- Upright half of a rotor's cage on a 120 g toy quadcopter. The craft also stands and lands on four of these.
- Datum: centre of the horizontal guard ring, on the rotor's axis. The hoop stands in a vertical plane through it.
- Guard ring: 2.3 mm round rod at a radius of 53 mm. The hoop attaches at two opposite points, in a 6.4 mm space between 3.2 mm beads. It goes on and comes off by hand.
- Propeller: radius 47 mm, near the ring's plane.
- Body: its belly is 39 mm below the ring's plane and must stay off the floor.
- Loads: a level landing at 1.5 m/s shared by four hoops, about 0.034 J each; 2 N from the side.
- Mass matters; 400,000 a year.

Landing energy is best taken by something long and springy, so the hoop is a full circle of 2.3 mm PP rod. At a radius of 53.5 mm on the rod's centre line it holds the belly 15.7 mm off the floor, and its upper half guards the rotor from above. It weighs about 1.3 g: 336 mm of rod at 4.15 mm² and 0.9 g/cm³.

It is moulded flat and parted on the rod's centre plane, with no slides.

Two clips are part of the rod, each 6 mm long and 4.5 mm across, with a 2.45 mm bore. That length drops between the beads with 0.2 mm at each end. The mouths are 1.6 mm wide, so the ring's rod has to snap through. They face the centre, so the floor's upward push bears on a closed side of the clip and not on its mouth.

The part in CadQuery (millimetres):

```python
"""Hoop, drawn lying flat about the guard ring's centre. On the craft it stands with y up."""

import cadquery as cq

RING_R = 53
HOOP_R = 53.5
ROD_D = 2.3
CLIP_D = 4.5
CLIP_L = 6
CLIP_BORE = 2.45
CLIP_MOUTH = 1.6

hoop = (
    cq.Workplane("XZ")
    .moveTo(HOOP_R, 0)
    .circle(ROD_D / 2)
    .revolve(360, (0, 0, 0), (0, 1, 0))
)
clips = (
    cq.Workplane("XY")
    .pushPoints([(RING_R, 0), (-RING_R, 0)])
    .circle(CLIP_D / 2)
    .extrude(CLIP_L / 2, both=True)
)

# each clip opens inward, with a lead-in
clip_plane = cq.Workplane("XY", origin=(RING_R - 0.04, 0, 0))
bore = clip_plane.circle(CLIP_BORE / 2).extrude(CLIP_L, both=True)
mouth = (
    clip_plane
    .polyline([
        (0, CLIP_MOUTH / 2),
        (-1.3, CLIP_MOUTH / 2),
        (-CLIP_D / 2 - 0.2, ROD_D / 2 + 0.1),
        (-CLIP_D / 2 - 0.2, -ROD_D / 2 - 0.1),
        (-1.3, -CLIP_MOUTH / 2),
        (0, -CLIP_MOUTH / 2),
    ])
    .close()
    .extrude(CLIP_L, both=True)
)
opening = bore.union(mouth)

result = (
    hoop.union(clips)
    .cut(opening)
    .cut(opening.rotate((0, 0, 0), (0, 0, 1), 180))
)
```
